A robot's head turns 60° each way on this shaft, and the head's cables run up through it. Heights are from the lower face of the lower bearing.

- Two 6804 bearings (20 × 32 × 7 mm), at 0 to 7 and 35 to 42 mm. Their inner rings turn with the shaft.
- Below: a belt pulley, 20 mm bore, from −30 to −8 mm, with an M5 set screw at −25.
- Above: the head's hub, 20 mm bore, from 53 mm. A step inside it sits on the shaft at 73 mm. Its M5 set screw is at 61, on the same side as the pulley's.
- A 12 mm nylon liner tube for the cables passes right through.

Peak torque is 4 N m. A push on the head bends the shaft with 30 N m at the upper bearing. Dry, indoors. 50 a year.

The liner fixes the bore at 12 mm and the bearings the outside at 20 mm, so the wall is 4 mm. At the upper bearing 30 N m over 684 mm³ is 44 MPa. That is low enough for 6061-T6, which is light and quick to turn.

The shaft is 103 mm long, from −30 to 73 mm. Both bearing seats are 20.01 mm, for tight inner rings. Beyond them the ends drop to 19.97 mm, so bearings, pulley and hub slide on without scraping. A 23 mm collar from 7 to 35 mm spaces the inner rings.

Two flats, 8 mm long and about 1 mm deep, are milled at −25 and 61 mm. The set screws bear there and carry the torque, and their burrs stay below the diameter, so the hub still comes off.

The model, in FreeCAD:

```python
"""Neck shaft. Hollow for the head's cables, with a flat for each set screw."""

import FreeCAD as App
import Part
from FreeCAD import Vector

LEAD = 0.5
K5 = 0.01
B6804 = (20, 32, 7)
POST = 30
WAIST = 1190
TORSO_SCREWS = [(104, 220), (94, 72)]
SHOULDER_Z = TORSO_SCREWS[0][1]
NECK_Z = WAIST + SHOULDER_Z - POST / 2
NECK_PLATE_T = 6
NECK_SEAT = 42
NECK_BORE, NECK_COLLAR, NECK_LOW, NECK_HIGH, NECK_FLAT = 12, 23, -30, 73, 9
PULLEY_W = 12
PULLEY_HUB_H = 10
CHIN = 1475
HEAD_HUB_H = 27


def block(x0, x1, y0, y1, z0, z1):
    return Part.makeBox(x1 - x0, y1 - y0, z1 - z0, Vector(x0, y0, z0))


def turned(profile):
    """A solid about z from its (diameter, z) points."""
    points = [Vector(d / 2, 0, z) for d, z in profile]
    face = Part.Face(Part.makePolygon(points + points[:1]))
    return face.revolve(Vector(0, 0, 0), Vector(0, 0, 1), 360)


NECK_END = B6804[0] - 0.03
NECK_UPPER = [(NECK_END - 2 * LEAD, NECK_HIGH), (NECK_END, NECK_HIGH - LEAD), (NECK_END, NECK_SEAT + 1), (B6804[0] + K5, NECK_SEAT), (B6804[0] + K5, NECK_SEAT - B6804[2]), (NECK_COLLAR, NECK_SEAT - B6804[2])]
NECK_LOWER = [(NECK_END - 2 * LEAD, NECK_LOW), (NECK_END, NECK_LOW + LEAD), (NECK_END, -1), (B6804[0] + K5, 0), (B6804[0] + K5, B6804[2]), (NECK_COLLAR, B6804[2])]
PULLEY_TOP = -NECK_PLATE_T - 2
SET_SCREWS, FLAT_W = (PULLEY_TOP - PULLEY_W - PULLEY_HUB_H / 2, CHIN - NECK_Z - HEAD_HUB_H + 8), 8

shaft = turned([(NECK_BORE, NECK_LOW), *NECK_LOWER, *NECK_UPPER[::-1], (NECK_BORE, NECK_HIGH)])
shaft = shaft.cut([block(-NECK_COLLAR, -NECK_FLAT, -10, 10, z - FLAT_W / 2, z + FLAT_W / 2) for z in SET_SCREWS])

result = shaft
Part.show(result)
```
